- A robot's waist turns 150° each way, and a bundle of twelve leads, 32 mm across, twists with it. This part holds the upper cable gland high enough above the turntable.
- The leads allow 360° of twist a metre. From their lower grip to the top of the turntable's boss they run 354 mm.
- The gland grips them 30 mm above its own seat. It has an M50 × 1.5 thread, 9 mm long, and a hexagon of 55 mm.
- Boss in the turntable: 56 mm across, with a bore of 44 H7, 16.5 mm deep; below that the way is 42 mm wide.
- The joint must keep out splashing water and hold while the gland is tightened.
- Yearly need: 300.

Twist sets the height. The bundle needs 150 / 360 = 0.417 m between its grips. The way to the boss gives 354 mm and the gland 30 mm, so the pipe must add at least 33 mm. I make it 43 mm, which brings the twist down to 351° a metre.

It is turned from hollow 6061-T6 bar, whose 40 mm bore stays as drawn and leaves the bundle 4 mm all round. The outside is 56 mm, so 3 mm of wall remains outside the M50 thread. That thread is 11 mm long, with a 3 mm run-out below it.

A 16 mm spigot, 0.09 mm over the 44 mm bore, is pressed in up to the shoulder. It needs no screws or sealant. Even if the pipe took the whole squeeze, it would see 0.09 / 44 × 69 GPa = 141 MPa, well below yield.

The part in build123d (millimetres):

```python
"""Stand pipe."""

from collections import namedtuple
from build123d import *

LEAD_IN = 0.6  # chamfer at the lower end of the spigot
PRESS = 0.09
Port = namedtuple("Port", "thread core flats")  # the gland's thread, the pipe's bore under it, and the gland's hexagon
J1_PORT = Port(50, 40, 55)
PORT_PITCH = 1.5
GLAND_TAIL = 9
PIPE_SEAT, PIPE_Z, PIPE_SPIGOT, PIPE_D, PIPE_TOP = 44, 207, 16, 56, 250  # PIPE_Z and PIPE_TOP are the levels of the boss's top and the pipe's top above the robot's feet; the pipe is drawn with the boss's top at z = 0


def turn(outside, bore=()):
    """Revolves a half section about z, in the piece that is being built."""
    inside = list(bore) or [(0, outside[0][1]), (0, outside[-1][1])]
    add(Solid.revolve(Face(Wire.make_polygon([(r, 0, h) for r, h in [*outside, *reversed(inside)]])), 360, Axis.Z))


def shaft(d, start, end, first=0, last=0):
    """Corners of a plain length with its two chamfers; in a bore they are negative."""
    r = d / 2
    return [*([(r - first, start)] if first else []), (r, start + abs(first)), (r, end - abs(last)), *([(r - last, end)] if last else [])]


PIPE_LENGTH, PIPE_THREAD, PIPE_RUN_OUT = PIPE_TOP - PIPE_Z, GLAND_TAIL + 2, 3
STAND_PIPE = (shaft(PIPE_SEAT + PRESS, -PIPE_SPIGOT, 0, LEAD_IN) + shaft(PIPE_D, 0, PIPE_LENGTH, 0.4, 0.4),
              shaft(J1_PORT.core, -PIPE_SPIGOT, PIPE_LENGTH - PIPE_THREAD - PIPE_RUN_OUT, -0.6) + shaft(J1_PORT.thread - PORT_PITCH, PIPE_LENGTH - PIPE_THREAD - PIPE_RUN_OUT, PIPE_LENGTH - PIPE_THREAD)
              + shaft(J1_PORT.thread, PIPE_LENGTH - PIPE_THREAD, PIPE_LENGTH))

with BuildPart() as pipe:
    turn(*STAND_PIPE)

result = pipe.part
```
